Inside a robot's wrist, a ball bearing guides the hollow shaft of a mitre gear. Under load the gear pushes the bearing backward with up to 0.7 kN. Something must pass this push from the bearing's outer ring to the reducer behind it.

Datum is the ring's rear face. The reducer's spigot ends 219 mm behind it, with a face from 60 to 90 mm in diameter. The ring is 80 mm across outside, and its flat face begins at 67 mm; nothing may touch the parts inside that. For the first 9.7 mm the housing's bore is 80 mm; a cone then widens it to 84, which it reaches at 12 mm. A shaft 44 mm thick turns in the middle, at up to 1,400 rpm, and oil must reach the bearing. The piece is slid in from behind before the reducer closes the housing. Per year we need 1,500.

Only a tube fits between a turning shaft and a narrow bore, and 0.7 kN is a small push for one. So this is a plain sleeve, turned from C45 tube and faced to 219 mm. That is the nominal length. The reducer's screws draw its flange onto the housing, not onto the sleeve, and the bearing's ring alone may be 0.12 mm narrower than its nominal 18, so at a bare 219 mm it could shift. Each sleeve is therefore turned 0.3 mm too long, and faced at assembly to the measured gap plus 0.02 to 0.05 mm. The screws press out that excess with 45 kN at most, and hold the ring tight.

Outside it measures 79.8 mm, which slides into the 80 mm bore with 0.2 to spare and still centres the sleeve on the ring. Inside it is 72 mm. It therefore bears only on the outer ring's face, clear of its inner edge at 67, and leaves 14 mm all round the shaft for oil.

The wall is 3.9 mm. Its section of 930 mm² carries the push at less than 1 MPa, and the screws' 45 kN at 48 MPa, where C45 yields only above 300. So the wall follows from bearing face and bore, not from strength. Small chamfers of 0.5 mm on the outer edges help it down the cone into the narrow bore.

The model, in CadQuery:

```python
"""Neck sleeve."""

import cadquery as cq

LEAD_IN = 0.5
BEARING_6208 = (40, 80, 18)
NECK_MITRE_END = 74  # its hub is longer, and the 6208 stands against its end
NECK_FACE = 315
NECK_SLEEVE_X = NECK_MITRE_END + BEARING_6208[2]
NECK_SLEEVE_D = 79.8
NECK_SLEEVE_BORE = 72
NECK_SLEEVE_LENGTH = NECK_FACE - 4 - NECK_SLEEVE_X

result = (
    cq.Workplane("XY")
    .circle(NECK_SLEEVE_D / 2)
    .extrude(NECK_SLEEVE_LENGTH)
    .faces("<Z or >Z")
    .edges()
    .chamfer(LEAD_IN)
    .faces(">Z")
    .workplane()
    .hole(NECK_SLEEVE_BORE)
)
```
